Design the link between a welding robot's shoulder and elbow, 200 a year.

Datum: the shoulder axis, z toward the elbow, x forward. Two reducer outputs face the link in one plane, both from the same side:
- Shoulder: 160 mm diameter, twelve M10 on 130 mm.
- Elbow, at z 800: 118 mm diameter, twelve M8 on 88 mm.

Their housings end 8 mm behind that plane. Each output has a 12 mm hole in its middle, through which the reducer is filled with grease from the link's side. Stop pins of 25 mm point toward the housings at x −34, z 127 and x −26, z 703. They take 23 and 10 kN. Gauge pins of 8 mm go in at x 0, z −130 and x −103, z 762.

The shoulder drives with up to 2,950 N m. The elbow hangs on 590 N and 250 N m, and sag matters. A 22 mm cable conduit must be guarded along the link; a 16 mm welding lead also follows it. An earth wire ends at an M6 stud on the link. With the forearm folded, a cover sweeps to x 55 at z 650.

Sag sets the material. A hollow section of about 170 × 100 mm with 8 mm walls bends 0.08 mm at the elbow in ductile iron (E 170 GPa); aluminium would give 0.19 mm. At 2,950 N m the bending stress at the waist is about 20 MPa. At 200 a year, sand casting with a core suits the shape.

Between its hubs the link bows backward, to x −196 at its furthest. That brings the front edge to about x 35 at z 650, behind the sweeping cover.

A scoop in the outer side at each hub opens into the hollow, so the conduit enters low, runs inside and leaves high. The scoops also let the output screws go in from outside. Two bosses on the outer face carry clips for the welding lead.

Each output sits in a recess 6 mm deep, and both are milled in one holding to keep the axes parallel. Ribs run from the hubs to the stop pins, whose holes are 34 mm deep.

The part in build123d (millimetres):

```python
"""Upper arm. x and z are the brief's; y runs along the shoulder axis toward the reducers, whose outputs end at y -118."""

import math
from bisect import bisect
from itertools import accumulate
from typing import NamedTuple
from build123d import *

class Holes(NamedTuple):
    """Like holes in the face that looks toward out at level. kind: through, ream, pin (reamed, blind), flat (blind, flat floor), tap (blind) or nut (tapped through). sink: diameter and height of a counterbore above that face."""
    out: str
    level: float
    spots: list
    d: float
    depth: float
    kind: str = "through"
    sink: tuple = None


class Seat(NamedTuple):
    """A round machined seat: its floor at level, height of metal above that, the diameter that is already open, and its lead-in if it is a fit."""
    out: str
    level: float
    at: tuple
    d: float
    height: float
    rough: float = 0
    lead: float = None


class Flat(NamedTuple):
    """A milled face at level over box (u0, v0, u1, v1), with the height of metal above it and the radius of its corners."""
    out: str
    level: float
    box: tuple
    height: float
    corner: float = 32


class Cycloid(NamedTuple):
    """A two-stage cycloidal reducer, measured from the seat of its flange."""
    outer: float
    flange: float
    pilot: float
    back: float
    case_top: float
    carrier: float
    output: float
    case_circle: float
    case_screw: float
    out_circle: float
    out_screw: float
    sleeve: float


def polar(r, angle, at=(0, 0)):
    return at[0] + r * math.cos(math.radians(angle)), at[1] + r * math.sin(math.radians(angle))


def ring(circle, count, start=0, at=(0, 0)):
    return [polar(circle / 2, start + 360 * k / count, at) for k in range(count)]


def oblong(u0, v0, u1, v1, r):
    return [(u0 + r, v0 + r, r), (u1 - r, v0 + r, r), (u1 - r, v1 - r, r), (u0 + r, v1 - r, r)]


def inset(outline, by):
    return [(u, v, r - by) for u, v, r in outline]


MID = (0, 0)
PITCH = {3: 0.5, 4: 0.7, 5: 0.8, 6: 1, 8: 1.25, 10: 1.5, 12: 1.75, 16: 2}  # ISO coarse threads
CLEAR = {3: 3.4, 4: 4.5, 5: 5.5, 6: 6.6, 8: 9, 10: 11, 12: 13.5, 16: 18}  # ISO 273
DRAFT = 1.5
STOCK = 3  # machining stock on castings
UPPER_ARM = 800
PIN_D = 25
ZERO_PIN = 8
ZERO_BOSS = 22
RV_125 = Cycloid(221, 22, 186, 26, 40, 160, 48, 204, 10, 130, 10, 40)
RV_42 = Cycloid(159, 20, 136, 22, 35, 118, 43, 148, 6, 88, 8, 35)
HUB_RING = (20, 2)
RING_RECESS = 1.6
J2_BUFFER_R = 131
J2_BUFFER_ANGLE = 105
J2_ZERO = (0, -130)
ARM_MID, ARM_WALL, ARM_FACE, ARM_PILOT = -160, 8, -112, 6
ARM_ROWS = [  # z, rear, front, outer side, inner side, fullness, widest line
    (-120, -120, 120, -180, -116, 6, ARM_MID), (25, -123, 116, -186, -116, 6, ARM_MID), (100, -140, 72, -198, -117, 5, ARM_MID), (180, -164, 24, -212, -120, 4.5, ARM_MID),
    (300, -190, -14, -224, -124, 4.5, ARM_MID), (420, -196, -24, -226, -126, 4.5, ARM_MID), (560, -170, -2, -218, -124, 4.5, ARM_MID),
    (680, -128, 48, -202, -119, 5, ARM_MID), (775, -98, 90, -186, -116, 6, ARM_MID), (892, -92, 92, -180, -116, 6, ARM_MID)]
ARM_ROOM_ROWS = [(135, -150, 44, -204, -118, 4.5, ARM_MID), *ARM_ROWS[3:7], (668, -132, 40, -204, -120, 4.5, ARM_MID)]
ELBOW_AT = (0, UPPER_ARM)
LOWER_SCOOP, UPPER_SCOOP, SCOOP_FLOOR = [(0, 0, 88), (-72, 178, 46)], [(*ELBOW_AT, 64), (-62, 655, 40)], -146
J3_BUFFER_R = 100
J3_BUFFER_ANGLE = -105
J3_ZERO = polar(110, 200)
J2_BUFFER_AT, J3_BUFFER_AT = polar(J2_BUFFER_R, J2_BUFFER_ANGLE), polar(J3_BUFFER_R, J3_BUFFER_ANGLE, ELBOW_AT)
ARM_BOSSES, ARM_BOSS_FACE = [(-112, 300), (-100, 560)], -230  # for the clips of the welding lead
ARM_CLIPS, ARM_CLIP_ROOT, ARM_CLIP_FACE = [(-90, 172), (-78, 662)], -124, -156
ARM_PIN_HOLES = Holes("+y", ARM_FACE, [J2_BUFFER_AT, J3_BUFFER_AT], PIN_D, ARM_FACE - SCOOP_FLOOR, "ream")
ARM_ZERO_HOLES = Holes("+y", ARM_FACE, [J2_ZERO, (J3_ZERO[0], UPPER_ARM + J3_ZERO[1])], ZERO_PIN, ARM_FACE - ARM_MID + 4, "ream")
ARM_PLUGS = Holes("-y", SCOOP_FLOOR + STOCK, [MID, ELBOW_AT], 10, ARM_FACE - ARM_PILOT - SCOOP_FLOOR - STOCK, "nut")  # the reducers are filled with grease through these, which are then plugged
ARM_EARTH = Holes("-y", SCOOP_FLOOR + 1, [(-48, 84)], 6, 10, "tap", (20, 1))
ARM_DRAINS = Holes("+y", ARM_FACE, [(-74, 110), (-48, 682), (-66, 718)], 8, ARM_FACE - SCOOP_FLOOR)  # hold the casting on the mill, then drain the scoops
ARM_CUTS = [
    *[cut for at, unit in ((MID, RV_125), (ELBOW_AT, RV_42)) for cut in (
        Seat("+y", ARM_FACE, at, unit.outer + 12, STOCK),
        Seat("+y", ARM_FACE - ARM_PILOT, at, unit.carrier, ARM_PILOT, 0, 1),
        Seat("+y", ARM_FACE - ARM_PILOT - RING_RECESS, at, HUB_RING[0] + 2 * HUB_RING[1], RING_RECESS),
        Holes("+y", ARM_FACE - ARM_PILOT, ring(unit.out_circle, 12, 0, at), CLEAR[unit.out_screw], 28),
        Seat("-y", SCOOP_FLOOR + STOCK, at, unit.out_circle + 22, STOCK))],
    Holes("-y", ARM_BOSS_FACE, ARM_BOSSES, 6, 10, "tap", (32, STOCK)),
    Holes("-y", ARM_CLIP_FACE, ARM_CLIPS, 6, 10, "tap", (28, STOCK)),
    ARM_ZERO_HOLES,
    ARM_EARTH,
]


def spot(axis, at, level):
    """The point at level along an axis, at a place across it."""
    u, v = at[:2]
    return Vector({"x": (level, u, v), "y": (u, level, v), "z": (u, v, level)}[axis[-1]])


def way(out):
    return spot(out, MID, -1 if out[0] == "-" else 1)


def on(out, at, level, turn=0):
    """The frame on a face that looks toward out; its x lies turn degrees from the first axis across."""
    return Plane(spot(out, at, level), spot(out, polar(1, turn), 0), way(out)).location


def outline_face(outline, axis="z", level=0):
    pairs = list(zip(outline, outline[1:] + outline[:1]))
    normals = [math.degrees(math.atan2(b[1] - a[1], b[0] - a[0]) - math.acos((a[2] - b[2]) / math.dist(a[:2], b[:2]))) for a, b in pairs]
    edges = []
    for (a, b), before, after in zip(pairs, normals[-1:] + normals, normals):
        swing = (after - before) % 360 - 360 * (a[2] < 0)
        if a[2]:
            edges.append(Edge.make_three_point_arc(*(spot(axis, polar(a[2], before + swing * k / 2, a), level) for k in range(3))))
        edges.append(Edge.make_line(spot(axis, polar(a[2], after, a), level), spot(axis, polar(b[2], after, b), level)))
    return Face(Wire(edges))


def pad(outline, axis, start, end, edge=0, draft=0):
    """An outline extruded along an axis, drafted toward its end and rounded there."""
    toward, face = spot(axis, MID, end - start).normalized(), outline_face(outline, axis, start)
    with BuildPart() as solid:
        extrude(face if face.normal_at().dot(toward) > 0 else -face, amount=abs(end - start))
        if draft:
            sides = [f for f in solid.faces() if abs(f.normal_at().dot(toward)) < 0.5]
            add(solid.solid().draft(sides, Plane(spot(axis, MID, start), z_dir=toward), draft), mode=Mode.REPLACE)
        if edge:
            fillet(solid.faces().sort_by(Axis((0, 0, 0), toward))[-1].edges(), edge)
    return solid.part


def corners(profile):
    """A turned profile as (radius, height), with its chamfers cut."""
    points, out = [Vector(p[0] / 2, p[1]) for p in profile], []
    for k, (p, here) in enumerate(zip(profile, points)):
        out += [here + (points[(k + step) % len(points)] - here).normalized() * p[2] for step in (-1, 1)] if len(p) > 2 else [here]
    return [(p.X, p.Y) for p in out]


def spun(profile, axis="z", at=MID, rounds=False):
    """A profile revolved about an axis. With rounds, its third numbers are radii."""
    across, along = spot(axis, (1, 0), 0), spot(axis, MID, 1)
    with BuildPart() as solid:
        with BuildSketch(Plane(spot(axis, at, 0), across, across.cross(along))) as half:
            Polygon(*corners([p[:2] for p in profile] if rounds else profile), align=None)
            for p in profile:
                if rounds and len(p) > 2:
                    fillet(half.vertices().sort_by_distance((p[0] / 2, p[1], 0))[0], p[2])
        revolve(axis=Axis(spot(axis, at, 0), along))
    return solid.part


def boss(d, axis, start, end, at=MID, edge=2):
    """A round cast boss that is d across at its end."""
    root = d + 2 * abs(end - start) * math.tan(math.radians(DRAFT))
    return spun([(0, start), (root, start), (d, end, edge), (0, end)], axis, at, rounds=True)


def lug(outline, axis, start, end):
    """A cast lug that has this outline at its end."""
    return pad(inset(outline, -abs(end - start) * math.tan(math.radians(DRAFT))), axis, start, end, 2, DRAFT)


def drill_depth(holes):
    """How deep the drill goes ahead of the tap or reamer in a blind hole."""
    return holes.depth + (1.5 if holes.kind == "pin" else 2.5 * PITCH[holes.d])


def cutters(cuts):
    """The room that faces, seats and holes take out of a piece."""
    out = []
    for cut in cuts:
        sense = -1 if cut.out[0] == "-" else 1
        if isinstance(cut, Flat):
            out.append(pad(oblong(*cut.box, cut.corner), cut.out, cut.level, cut.level + sense * (cut.height + 0.5)))
        elif isinstance(cut, Seat):
            lead = cut.lead or 0
            mouth = [(cut.d, cut.height - lead), (cut.d + 2 * lead + 0.4, cut.height + 0.2)] if lead else [(cut.d, cut.height + 0.2)]
            out.append(spun([(d, cut.level + sense * h) for d, h in [(0, 0), (cut.d, 0), *mouth, (0, cut.height + 0.2)]], cut.out, cut.at))
        else:
            top = [(0, cut.sink[1] + 0.5), (cut.sink[0], cut.sink[1] + 0.5), (cut.sink[0], 0), (cut.d, 0)] if cut.sink else [(0, 0.2), (cut.d, 0.2)]
            floor = -cut.depth - 0.2 * (cut.kind != "flat")
            end = [(cut.d, floor), (0, floor)]
            if cut.kind in ("tap", "pin"):
                core = round(cut.d - (0.2 if cut.kind == "pin" else PITCH[cut.d]) + 0.01, 1)
                end = [(cut.d, -cut.depth), (core, -cut.depth), (core, -drill_depth(cut)), (0, -drill_depth(cut) - 0.18 * core)]
            hole = spun(top + end)
            out += [on(cut.out, at, cut.level) * hole for at in cut.spots]
    return out


def section(x, y0, y1, z0, z1, n, mid, slope):
    """The outline across X at x: y0 to y1 wide at height mid, z0 to z1 high. n: 2 an ellipse, 6 nearly square. Both halves lean in from mid by slope, the draft."""
    y, half, edges = (y0 + y1) / 2, (y1 - y0) / 2, []
    for high in (z1 - mid, z0 - mid):
        lean = min(slope * abs(high), 0.6 * half)
        turns = [k * math.pi / 400 for k in range(401)]
        rise = [abs(math.sin(t)) ** (2 / n) if 0 < k < 400 else 0 for k, t in enumerate(turns)]
        fine = [Vector(x, y + (half - lean * r) * math.copysign(abs(math.cos(t)) ** (2 / n), math.cos(t)), mid + high * r) for t, r in zip(turns, rise)]
        run = [0, *accumulate((b - a).length for a, b in zip(fine, fine[1:]))]
        spots = [(bisect(run, s := run[-1] * k / 12) - 1, s) for k in range(1, 12)]
        points = [fine[0], *(fine[i] + (fine[i + 1] - fine[i]) * ((s - run[i]) / (run[i + 1] - run[i])) for i, s in spots), fine[-1]]
        ways = [Vector(0, -lean, sense * high).normalized() * (run[-1] / 12) for sense in (1, -1)]
        edges.append(Edge.make_spline(points, ways, parameters=list(range(13)), scale=False))
    return Wire(edges)


def barrel(row, depth):
    """Rows that close an end round a joint's axis."""
    x, y0, y1, z0, z1, n, mid = row
    y, out = (y0 + y1) / 2, []
    for f in (0.12, 0.2, 0.3, 0.4, 0.5, 0.6, 0.7, 0.8, 0.87, 0.93, 0.97, 0.99, 1):
        thin = 1 - (1 - f) ** 4 * 0.3
        out.append((x + depth * (1 - math.sqrt(1 - f * f)), y + (y0 - y) * f, y + (y1 - y) * f, mid + (z0 - mid) * thin, mid + (z1 - mid) * thin, n, mid))
    return out


def even(rows):
    """Rows at even steps, on curves that pass through the given ones and never overshoot them."""
    steps = [math.hypot(b[0] - a[0], max(abs(v - u) for u, v in zip(a[1:5], b[1:5]))) for a, b in zip(rows, rows[1:])]
    rates = [[(v - u) / h for u, v in zip(a, b)] for a, b, h in zip(rows, rows[1:], steps)]
    slopes = [rates[0], *([2 * p * q / (p + q) if p * q > 0 else 0 for p, q in zip(a, b)] for a, b in zip(rates, rates[1:])), rates[-1]]
    out, count = [], min(max(round(sum(steps) / 18), 16), 48)
    for i in range(count):
        s, k = i * sum(steps) / (count - 1), 0
        while k < len(steps) - 1 and s > steps[k]:
            s, k = s - steps[k], k + 1
        t, h = s / steps[k], steps[k]
        out.append([(1 + 2 * t) * (1 - t) ** 2 * a + t * (1 - t) ** 2 * h * p + t * t * (3 - 2 * t) * b + t * t * (t - 1) * h * q for a, b, p, q in zip(rows[k], rows[k + 1], slopes[k], slopes[k + 1])])
    return out


def sculpted(rows, at, wall=0, start=0, end=0):
    """A smooth solid along the x of a plane through rows. start, end: radius of a barrel that closes that end. With wall: the room inside."""
    rows = [(x, y0 + wall, y1 - wall, z0 + wall, z1 - wall, n, mid) for x, y0, y1, z0, z1, n, mid in rows]
    rows = even((barrel(rows[0], start) if start else rows[:1]) + rows[1:-1] + (barrel(rows[-1], -end)[::-1] if end else rows[-1:]))
    near = [(rows[max(k - 1, 0)], rows[min(k + 1, len(rows) - 1)]) for k in range(len(rows))]
    steep = [min(math.hypot(1, max(abs(b[1] - a[1]), abs(b[2] - a[2])) / (b[0] - a[0])), 4) for a, b in near]
    return Solid.make_loft([at * section(*row, math.tan(math.radians(DRAFT)) * s) for row, s in zip(rows, steep)])


UPRIGHT = Plane((0, 0, 0), (0, 0, 1), (0, 1, 0))


def arm_bosses():
    """Ribs from the hubs to the stop pins, and bosses for the clips, which also stand inside the hollow."""
    return [*(lug([(*hub, 56), (*at, PIN_D - 1)], "y", SCOOP_FLOOR, ARM_FACE) for hub, at in ((MID, J2_BUFFER_AT), (ELBOW_AT, J3_BUFFER_AT))),
            *(boss(22, "y", ARM_CLIP_ROOT, ARM_CLIP_FACE - STOCK, at) for at in ARM_CLIPS),
            *(boss(26, "y", -204, ARM_BOSS_FACE - STOCK, at) for at in ARM_BOSSES)]


def upper_arm_skin():
    with BuildPart() as skin:
        add(sculpted(ARM_ROWS, UPRIGHT, start=-ARM_ROWS[0][0], end=ARM_ROWS[-1][0] - UPPER_ARM))
        for at, unit in ((MID, RV_125), (ELBOW_AT, RV_42)):
            add(boss(unit.outer + 4, "y", ARM_MID, ARM_FACE + STOCK, at))
        add(arm_bosses()[:2])
        for hub, at in zip((MID, ELBOW_AT), ARM_ZERO_HOLES.spots):  # ears for the gauge pin
            add([pad([(*hub, 3 * ZERO_BOSS), (*at, ZERO_BOSS / 2)], "y", ARM_MID, end, 2, DRAFT) for end in (ARM_FACE, ARM_FACE - ARM_ZERO_HOLES.depth)])
        for scoop in (LOWER_SCOOP, UPPER_SCOOP):
            add(pad(inset(scoop, -6), "y", -235, SCOOP_FLOOR, 6, 4), mode=Mode.SUBTRACT)
        add(arm_bosses()[2:])
    return skin.part


def upper_arm_rooms():
    with BuildPart() as room:
        add(sculpted(ARM_ROOM_ROWS, UPRIGHT, ARM_WALL))
        add(arm_bosses(), mode=Mode.SUBTRACT)
    return [room.part]


skin = upper_arm_skin()
rooms = upper_arm_rooms()
cuts = [*ARM_CUTS, ARM_PIN_HOLES, ARM_PLUGS, ARM_DRAINS]

with BuildPart() as piece:
    add(skin)
    for room in rooms:
        add(room, mode=Mode.SUBTRACT)
    for cut in cuts:
        add(cutters([cut]), mode=Mode.SUBTRACT)

result = piece.part
```
